- Forms the left part of a long side in the frame of an overhead gantry.
- Datum: the inner face of the left leg, a 100 mm square steel tube. The beam butts against it, with its top flush with the leg's top.
- It ends at 2,465 mm, where it joins a beam that runs on to the far leg. The whole side spans 5,300 mm.
- Pads 100 mm long are welded on top at 400, 1,300 and 2,200 mm, with upright plates 6 mm thick and at least 90 mm deep against one side under them.
- Worst load: 2.4 kN at the middle of the span. A bolted-on guide module helps to carry it, but the beam's strength shouldn't depend on that.
- Dry warehouse; 80 a year.

The beam has to match a 100 mm leg and carry a central load without help. I take S235 square tube, 100 x 100 x 4, sawn square at both ends. It needs no tooling, welds easily and gives the pads and upright plates flat faces.

Taken as simply supported, the side sees 2.4 kN x 5,300 / 4 = 3.2 kN m. The tube's section modulus is about 45 cm³, so the stress is about 70 MPa, well under the 235 MPa yield. The butt seam lies 185 mm from midspan and still sees 93% of that moment, about 65 MPa, so it needs a full-strength weld.

Welding closes the side's two tubes at the legs. A 6.5 mm hole in one side, 200 mm from the leg, lets the hot air out. The tube has no other holes, as everything else is welded on.

CAD program (CadQuery, mm):

```python
"""Left beam."""

import cadquery as cq

FRAME_L = 5500
TUBE, TUBE_R = 100, 8
TUBE_WALL, VENT_D, VENT_AT = 4, 6.5, 200
SEAM_X = -185  # butt weld of the long beams
LEFT_BEAM_L = FRAME_L / 2 - TUBE + SEAM_X


def rounded_bar(size, radius, length):
    """A square bar along x with rounded long edges."""
    return cq.Workplane("YZ").rect(size, size).extrude(length).edges("|X").fillet(radius)


length = LEFT_BEAM_L

tube = rounded_bar(TUBE, TUBE_R, length).cut(
    rounded_bar(TUBE - 2 * TUBE_WALL, TUBE_R - TUBE_WALL, length)
)

# vent for welding
vent = (
    cq.Workplane("XZ", origin=(VENT_AT, TUBE / 2, 0))
    .circle(VENT_D / 2)
    .extrude(TUBE_WALL)
)

result = tube.cut(vent)
```
